- Plugs a waiter robot's head into its mast, so that the head lifts off for service.
- The mast is a square tube with a 31 mm bore, inner corner radius 2. Its top edge is the datum, z = 0.
- A 4 mm neck plate lies on that edge. It has a square opening of 30.2 mm, where the stem is welded from above.
- Two M5 screws come through the mast's rear wall at z = −167 and −197. Only the rear is within reach, so the threads must be in the stem.
- Load: 30 N sideways on the head, 138 mm above the mast.
- The head must not rattle on the move.
- Yearly need: 150.

The bore leaves little choice: a 30 mm square tube, 2 mm thick, slides in with 1 mm of play. S235 welds to the plate. I saw it to 214 mm, so that its top ends halfway up the plate and leaves a 2 mm recess for the weld.

The push gives 4.1 N m at the mast's edge and about 2 MPa, so length matters more than strength. With 212 mm inside the mast, the play lets the head's centre move only about 1.2 mm either way before the screws are in. Once tight, they draw the stem against the rear wall and the play is gone.

A 2 mm wall is thin for a thread, so the rear face has two 7 mm holes for M5 rivet nuts, 15 and 45 mm from the lower end. They are countersunk to 9 mm. Nut heads standing proud would use up the play and jam in the mast.

CAD program (OpenSCAD, mm):

```openscad
// Neck stem. X forward, Z up from its lower end, which lies 212 below the mast's top edge.

$fn = 96;

NECK_Z = 1276;
RIVET_NUT_5 = [7, 9];  // hole and countersink diameters
MAST_WALL = 2;
TUBE_CORNER = 4;
NECK_PLATE_T = 4;
// the stem's width, then heights above the robot's floor: its lower end, and the two screws from the rear
NECK_TUBE = 30;
NECK_TUBE_Z = 1060;
NECK_SCREW_Z = [1075, 1105];
NECK_PLATE_Z = NECK_Z - NECK_PLATE_T;
NECK_TUBE_L = NECK_PLATE_Z + NECK_PLATE_T / 2 - NECK_TUBE_Z;

// A hole with a 90 degree countersink down from z = 0, to subtract.
module countersunk(d, head, depth) {
    rotate_extrude()
        polygon([
            [0, 1],
            [head / 2 + 1, 1],
            [d / 2, (d - head) / 2],
            [d / 2, -depth],
            [0, -depth]
        ]);
}

module rounded_square(size, r) {
    offset(r = r)
        square(size - 2 * r, center = true);
}

module box_tube(size, wall, length) {
    linear_extrude(height = length)
        difference() {
            rounded_square(size, TUBE_CORNER);
            rounded_square(size - 2 * wall, TUBE_CORNER - wall);
        }
}

module stem() {
    difference() {
        box_tube(NECK_TUBE, MAST_WALL, NECK_TUBE_L);
        for (z = NECK_SCREW_Z)
            translate([-NECK_TUBE / 2, 0, z - NECK_TUBE_Z])
                rotate([0, -90, 0])
                    countersunk(RIVET_NUT_5[0], RIVET_NUT_5[1], 4);
    }
}

stem();
```
